A camera head on a patrol robot needs a lid that keeps rain off its motor and gears and comes off for service. From the middle of its floor's underside, the floor is 9.5 mm thick and ends 70.1 mm ahead and behind; two upright side plates, from 35.5 to 45 mm to each side, have their ends at 68.6 and their tops at 134.6, and carry foam tape 2 mm thick that should be squeezed to about 1.5. A hand may push on any face with 100 N, and 60 are made a year.

The side plates already close two faces, so the lid only has to wrap over front, top and back. One strip of 5052, 1.9 mm thick, is laser-cut and folded to a U with two bends; no corner needs welding.

Outside it is 144 mm long, 138 high and 90 wide, flush with the side plates' outer faces. Inside, 1.45 mm remains to their edges all round, which squeezes the tape as asked.

Two M3 screws at each end go into the edge of the floor, so the top has no holes and the lid lifts straight off.

A 100 N push midway between the side plates bends a 71 mm span: 1,775 N mm / 42.7 mm³ = 42 MPa. The piece is tumbled, which rounds the edges, and powder coated.

CAD program (OpenSCAD, mm):

```openscad
// Head cover, drawn at its height on the robot: z counts from the ground, and the middle of the floor's underside is at (0, 0, HEAD_Z).

$fn = 96;

SKIN = 1.9;
SLAB = 9.53;
SKIN_R = 2.0;
CLEAR = 3.4;
HEAD_Z = 1158;
HEAD_TOP = 1296;
HEAD_X = 72;
HEAD_Y = 45;
HEAD_COVER_SCREWS = [-20, 20];
eps = 0.01;

// An upright rectangle, x wide to each side, with its two top corners rounded.
module outline(x, bottom, top, r) {
    hull() {
        for (side = [-1, 1])
            translate([side * (x - r), top - r])
                circle(r);
        translate([-x, bottom])
            square([2 * x, SLAB]);
    }
}

// The section of the folded sheet, open at the bottom.
module fold() {
    difference() {
        outline(HEAD_X, HEAD_Z, HEAD_TOP, SKIN_R + SKIN);
        outline(HEAD_X - SKIN, HEAD_Z - eps, HEAD_TOP - SKIN, SKIN_R);
    }
}

// Screw holes, through both sides.
module holes() {
    for (y = HEAD_COVER_SCREWS)
        translate([0, y, HEAD_Z + SLAB / 2])
            rotate([0, 90, 0])
                cylinder(d = CLEAR, h = 2 * (HEAD_X + eps), center = true);
}

difference() {
    rotate([90, 0, 0])
        linear_extrude(height = 2 * HEAD_Y, center = true)
            fold();
    holes();
}
```
